Please design the blade for a drone's anticlockwise rotors, seen from above. Each rotor has two blades, on pivots 35 mm either side of its axis. At 4,300 rpm the pair must lift 200 N for no more than 7.6 N m. The next rotor limits the tip to 450 mm from the axis.

Each blade turns on a bronze bush: a spool 8 mm high, with a 14 mm barrel and 22 mm flanges 6.6 mm apart inside. The bush bears on washers above and below, so nothing may stand proud of its 8 mm near the pivot. The blade swings against light friction and spin pulls it straight. For transport it folds back over the arm, overlapping its partner.

It works in wet pesticide mist, up to 40 °C and in full sun, and its pitch mustn't change with damp. 1,800 a year.

Damp rules out nylon, which swells and softens. PPS with 40% glass takes up no water and is stiff, and injection moulding repeats the twisted shape 1,800 times a year.

The blade is 397 mm from pivot to tip, so the tip runs at 432 mm. The chord is widest, 63 mm (59 mm seen from above), at 105 mm from the pivot, where the pitch is 21°; it falls to 8° at the tip, where the air is faster. Thickness drops from 6.4 to 1.7 mm, which keeps mass near the root.

At about 0.11 kg, centred 0.185 m from the axis, it pulls 0.11 x 0.185 x 450² = 4.1 kN. The plastic is therefore moulded round the bush, between its flanges. The lug is 36 mm wide and 6.2 mm thick, so beside the barrel the mean stress is 4,100 / (22 x 6.2) = 30 MPa. The local peak is estimated at 83 MPa, against a strength of 185. Lift and flutter still need a spin test.

The model, in CadQuery:

```python
"""Blade CCW."""

import math
import cadquery as cq

BLADE_L = 397
DRAFT = 1
BLADE_NECK = 36
BLADE_LUG = 6.2
BLADE_PAD = (26, 24, 6.6)
BLADE_BUSH = (22, 14, 8.05)  # a spool that is moulded in: flanges, barrel, bore
BLADE_ROWS = [(14, -17, 17, 0, 5.9, 0), (38, -20, 19, 5, 6.4, 0), (65, -26, 24, 17, 6.2, 0), (105, -31, 28, 21, 5.9, 0), (165, -28.5, 26.5, 16.5, 5.5, 1), (230, -24, 22.5, 13, 4.9, 3),
              (300, -19, 18, 10.5, 4, 5.5), (350, -15.5, 14, 9, 3.3, 6), (378, -13.5, 5.5, 8.5, 2.6, 6), (BLADE_L, -12, -6, 8, 1.7, 6)]
CAMBER, NOSE_BIAS, NOSE_PEAK = 0.02, 0.55, 1.12  # the bias puts the thickest place at 30% of the chord; the peak is what it adds there


def mean_line(row, f):
    """The point of a blade section's mean line at f: -1 is the trailing edge, 1 the leading one."""
    _, trailing, leading, pitch, _, droop = row
    y = (leading + trailing + f * (leading - trailing)) / 2
    return y, y * math.tan(math.radians(pitch)) - droop + CAMBER * (leading - trailing) * (0.5 - f * f) * min(pitch / 10, 1)


def aerofoil(row):
    points = []
    for k in range(16):
        angle = math.pi / 2 + k * math.pi / 8
        y, z = mean_line(row, math.cos(angle))
        points.append(cq.Vector(row[0], y, z + row[4] / 2 * math.sin(angle) * (1 + NOSE_BIAS * math.cos(angle)) / NOSE_PEAK))
    return cq.Wire.assembleEdges([cq.Edge.makeSpline(points, periodic=True, parameters=list(range(17)))])


def make_blade_ccw():
    """x runs from the pivot to the tip."""
    reach, width, thick = BLADE_PAD
    lug = (
        cq.Workplane("XY")
        .pushPoints([(BLADE_NECK / 4, 0)])
        .slot2D(BLADE_NECK * 1.5, BLADE_NECK)
        .extrude(BLADE_LUG / 2, taper=2 * DRAFT)
        .mirror("XY", union=True)
    )
    pad = (
        cq.Workplane("XY", origin=(0, 0, -thick / 2))
        .pushPoints([((reach - width / 2) / 2, 0)])
        .slot2D(reach + width / 2, width)
        .extrude(thick)
    )
    wing = cq.Solid.makeLoft([aerofoil(row) for row in BLADE_ROWS])
    bore = cq.Workplane("XY", origin=(0, 0, -thick)).circle(BLADE_BUSH[1] / 2).extrude(2 * thick)
    return lug.union(pad).union(cq.Workplane(obj=wing)).cut(bore)  # moulded over the bush


result = make_blade_ccw()
```
